Two bearings support the screw of a linear actuator in a prosthetic ankle. They sit in a web, and this part keeps them from being pulled out of it.

- The bearings' outer rings are 17 mm in diameter and stand 0.1 mm out of the web's face, so that this part clamps them.
- The actuator's pull reaches this part through those rings: 1,200 N when driven, 1,800 N when the brake holds.
- The rotating screw has a 9.4 mm shoulder, which passes through the middle.
- Four M3 screws on a 28 mm circle, at 45 degrees to the x axis, come through from below into the web and the motor beyond. Their heads bear on this part.
- A 2 mm pin stands at x = 14, y = 0.
- It goes in through an M36 × 1 thread, about 34.9 mm inside, and has 2 mm of height between the bearing rings and a plastic liner below.
- The yearly need is ten.

This is a flat disc with six holes, so I laser-cut it from plate. The load decides the material. The bearings push at about 7.75 mm radius and the screws hold at 14, a lever of 6.25 mm. As a rough strip estimate, taken round the bearing's edge (53 mm) at 2 mm thick, 1,800 × 6.25 / (53 × 2² / 6) comes to about 320 MPa. Aluminium 6061 would yield at that; 42CrMo4 doesn't.

The outside is 34.6 mm, which passes the thread. The 14 mm middle hole clears the screw's shoulder by 2.3 mm all round and still covers the outer 1.5 mm of the bearing ring. The screw holes are 3.4 mm and the pin's hole 2.2 mm. The disc is tumbled to take off the cut edge, then blackened.

CAD program (build123d, mm):

```python
"""Retainer."""

import math
from build123d import *

BOND = 0.1  # play all round the pin
CLEAR = {2.5: 2.9, 3: 3.4, 4: 4.5, 5: 5.5, 6: 6.6}  # clearance holes
BARREL_THREAD = 36
RETAINER_Z = 181.5
WEB_Z = 183.5
WEB_HOLE = 14
WEB_PIN = 2
WEB_PIN_AT = (14, 0)
MOTOR_PCD = 28


def ring(pcd, count, start):
    return [(pcd / 2 * math.cos(a), pcd / 2 * math.sin(a)) for a in (math.radians(start + 360 * k / count) for k in range(count))]


MOTOR_HOLES = ring(MOTOR_PCD, 4, 45)
RETAINER_D = BARREL_THREAD - 1.4

with BuildPart() as retainer:
    with BuildSketch():
        Circle(RETAINER_D / 2)
        Circle(WEB_HOLE / 2, mode=Mode.SUBTRACT)
        with Locations(*MOTOR_HOLES):
            Circle(CLEAR[3] / 2, mode=Mode.SUBTRACT)
        with Locations(WEB_PIN_AT):
            Circle(WEB_PIN / 2 + BOND, mode=Mode.SUBTRACT)
    extrude(amount=WEB_Z - RETAINER_Z)

result = retainer.part
```
